Behind the front wall of a spray etcher lies a dry recess with the heads of heaters and sensors, and a cover has to keep hands out of it until a fitter takes it off with a screwdriver. It fills an opening 212 mm wide and 200 mm high, with corners of 3.5 mm radius, in a 10 mm wall, flush with the outside, and lies on a frame behind that wall, which leaves 164 x 192 mm open in the middle and has four M5 threads at the corners of a rectangle 188 mm wide and 176 mm high, all about one centre. The cover bears no load but a push by hand, needs no seal, and may meet a drip of ferric chloride; the yearly need is 30.

As the cover lies in a 10 mm wall and on a frame at that wall's inner face, 10 mm sheet makes it flush. I choose PVC, which a drip of ferric chloride does not harm, and rout it.

It is 211 x 199 mm, 0.5 mm smaller than the opening on every side. Four plain holes of 5.5 mm pass the M5 screws at the corners. No seal has to be pressed, so no more screws are needed.

A flush plate with a 0.5 mm gap gives fingers nothing to hold once the screws are out. A 32 mm hole near the upper edge, on the middle line, lets one finger hook behind the plate and draw it out. Its centre is 30.5 mm below the edge, so 14.5 mm of sheet remain above it to pull on, and it lies wholly within the frame's open middle.

CAD program (build123d, mm):

```python
"""Access cover, seen from outside: x to the right, y up, z = 0 on its inner face. The opening's centre is at (463, 250)."""

from build123d import *

def grid(us, vs):
    return [(u, v) for u in us for v in vs]


def grown(box, by):
    return box[0] - by, box[1] + by, box[2] - by, box[3] + by


def corners(box):
    return grid(box[:2], box[2:])


T = 10
ROUT_R = 3.5  # the opening's inside corners, for a cutter of 6; the cover's corners follow them
SEAM = 0.5
CLEAR = {3: 3.4, 4: 4.5, 5: 5.5, 6: 6.6}  # holes for screws
ACCESS_OPENING, ACCESS_LAP = (357, 569, 150, 350), 12
ACCESS_SCREWS = corners(grown(ACCESS_OPENING, -ACCESS_LAP))
FINGER_D, FINGER_Z = 32, 319


def rect(u0, u1, v0, v1, r=0, mode=Mode.ADD):
    with Locations(((u0 + u1) / 2, (v0 + v1) / 2)):
        if r:
            RectangleRounded(u1 - u0, v1 - v0, r, mode=mode)
        else:
            Rectangle(u1 - u0, v1 - v0, mode=mode)


def holes(d, points):
    with Locations(*points):
        Circle(d / 2, mode=Mode.SUBTRACT)


def sheet(box, t=T, r=0, drilled=()):
    """A rectangular sheet; drilled: pairs of a diameter and its places."""
    with BuildPart() as p:
        with BuildSketch():
            rect(*box, r)
            for d, points in drilled:
                holes(d, points)
        extrude(amount=t)
    return p.part


finger = (sum(ACCESS_OPENING[:2]) / 2, FINGER_Z)

result = sheet(grown(ACCESS_OPENING, -SEAM), r=ROUT_R, drilled=[(CLEAR[5], ACCESS_SCREWS), (FINGER_D, [finger])])
```
